- One visible red stitch that fastens a figure's mouth, a flat metal disc, to the front of its head.
- Datum: the front of the head, where the disc's back touches it; inward is negative.
- Disc: 0.5 mm thick, two 1.7 mm holes 6.5 mm apart, side by side.
- Head: a can of 53 mm diameter with a 0.18 mm wall and matching holes. At the holes its inner face is at −0.38 mm.
- It is the disc's only fastening, so the disc shouldn't rattle.
- Closed by hand, working through the can's open top.
- Indoor ornament; 50 a year.

This fastening has to be seen, closed by fingers inside a small can, and stay tight without glue. Soft copper wire folds easily and hardly springs back. It is painted red.

At 1.5 mm it nearly fills the 1.7 mm holes and is thick enough to read as a stitch. Its two front bends have a centreline radius of 1.5 mm. With that radius they wedge on the inner rims of the disc's holes, and the straight part between them stands 0.35 mm off the disc. The wedge takes up the play in the holes.

Inside, each leg runs 1.1 mm past the line where a tail would lie flat. The 6 mm tail then slopes back until its end bears on the can. Both tails fold downward, along the can's straight direction, so its curve doesn't lift them.

The model, in CadQuery:

```python
"""Mouth stitch."""

from math import sqrt, tan
import cadquery as cq

tin = 0.18  # gauge
head_d = 53
mouth_t = 0.5
stitch_d = 1.5
stitch_pitch = 6.5
stitch_arch = 0.35
stitch_tail, stitch_stand_off = 6, 1.1  # folded back against the inside of the head


def rounded(corners):
    """Lines and arcs through corners, each a point and the radius there."""
    points = [cq.Vector(point) for point, _ in corners]
    edges, at = [], points[0]
    for before, here, after, (_, radius) in zip(points, points[1:], points[2:], corners[1:]):
        way_in, way_out = (here - before).normalized(), (after - here).normalized()
        back = radius * tan(way_in.getAngle(way_out) / 2)
        start, end = here - way_in * back, here + way_out * back
        if (start - at).Length > 1e-5:
            edges.append(cq.Edge.makeLine(at, start))
        edges.append(cq.Edge.makeTangentArc(start, way_in, end))
        at = end
    return edges + [cq.Edge.makeLine(at, points[-1])]


def staple(pitch, top, bottom, tail, diameter, stand_off=0):
    """Corners of a stitch that lies on the height top, and whose tails are folded down until they bear on the height bottom."""
    x, high, low = pitch / 2, top + diameter / 2, bottom - diameter / 2
    leg = [(-tail, low), (0, low - stand_off), (0, high)]
    return [((side * x, y, z), diameter) for side in (-1, 1) for y, z in leg[::-side]]


def inside_of(diameter, x):
    """How far the inside of a round wall lies behind its front, x to the side."""
    return sqrt((diameter / 2 - tin) ** 2 - x**2) - diameter / 2


stitch_path = staple(stitch_pitch, mouth_t + stitch_arch, inside_of(head_d, stitch_pitch / 2), stitch_tail, stitch_d, stitch_stand_off)

path = cq.Wire.assembleEdges(rounded(stitch_path))

result = (
    cq.Workplane(cq.Plane(origin=path.startPoint(), normal=path.tangentAt(0)))
    .circle(stitch_d / 2)
    .sweep(path, transition="transformed")
)
```
